- Task: when air comes on, push a robot drive's clutch ring out of mesh by 4 mm against two springs of 245 N together.
- Datum: the step in the surrounding cylinder, z toward the clutch ring.
- Cylinder: 98 mm bore from the step toward +z; 88 mm bore from the step to z = -11, where a shoulder of 80 mm bore ends it.
- Air enters through a 4.2 mm port centred at z = 2, at 6.5 to 7 bar.
- Clutch ring: an 88 mm flange with its face at z = 11 when in mesh. While it is held out, the motor turns it slowly by up to one tooth pitch, 10.6°, to put tooth before gap.
- A fixed face at z = 15 ends the travel.
- Through the middle passes a toothed shaft of 76 mm.
- Yearly number: 150, three in each robot.

The shaft takes up the middle, so the piston is a stepped ring with a 78 mm bore. Air acts on the step between 88 and 98 mm: 1,461 mm² x 0.65 MPa = 950 N, almost four times the springs' force in mesh and still over twice the 410 N they reach when lifted. That leaves plenty for seal friction.

The ring is 21 mm long. Pushed home against the shoulder at z = -11, it ends at z = 10, 1 mm short of the flange. No spring brings it home over that last millimetre, so light rubbing on a running clutch is to be tested. It travels 5 mm to the stop and lifts the flange by 4. While the clutch seeks its gap, the flange slides on the ring's end under 410 N; over some 1,000 mm² that is 0.4 MPa, which greased aluminium bears for those few degrees.

Its own step rests at z = 2, which keeps half of the port open. Each diameter has a groove for a 2 mm O-ring, squeezed by 0.25 mm to slide easily. Both seals stay in their bores over the full stroke.

It is turned from 6061 tube, 0.1 mm smaller than the bores.

CAD program (OpenSCAD, mm):

```openscad
// Large ring piston. The cylinder's step lies at z = -37 here, and the clutch ring toward -z, opposite to the brief's z.

$fn = 256;

EDGE = 0.5;
CORD = 2;
CORD_WIDTH = 2.8;
SLIDING_SQUEEZE = 0.25;
DOG_Z = -26;
STEP_Z = -37;
PISTON_Z = -47;
piston = [78, 88, 98];

PISTON_CORDS = [DOG_Z - 3, PISTON_Z + 4];

module cord_groove(bore, z, squeeze) {
    floor_r = bore / 2 - (CORD - squeeze);
    rotate_extrude()
        translate([floor_r, z - CORD_WIDTH / 2])
            square([(bore + 1) / 2 - floor_r, CORD_WIDTH]);
}

// A ring with one step outside and lead-in chamfers.
module turned() {
    inner = piston[0] / 2;
    small = (piston[1] - 0.1) / 2;
    large = (piston[2] - 0.1) / 2;
    shoulder = STEP_Z - 2;

    rotate_extrude()
        polygon([
            [inner + EDGE, PISTON_Z],
            [large - EDGE, PISTON_Z],
            [large, PISTON_Z + EDGE],
            [large, shoulder - EDGE],
            [large - EDGE, shoulder],
            [small, shoulder],
            [small, DOG_Z - EDGE],
            [small - EDGE, DOG_Z],
            [inner + EDGE, DOG_Z],
            [inner, DOG_Z - EDGE],
            [inner, PISTON_Z + EDGE]
        ]);
}

difference() {
    turned();
    for (i = [0, 1])
        cord_groove(piston[i + 1], PISTON_CORDS[i], SLIDING_SQUEEZE);
}
```
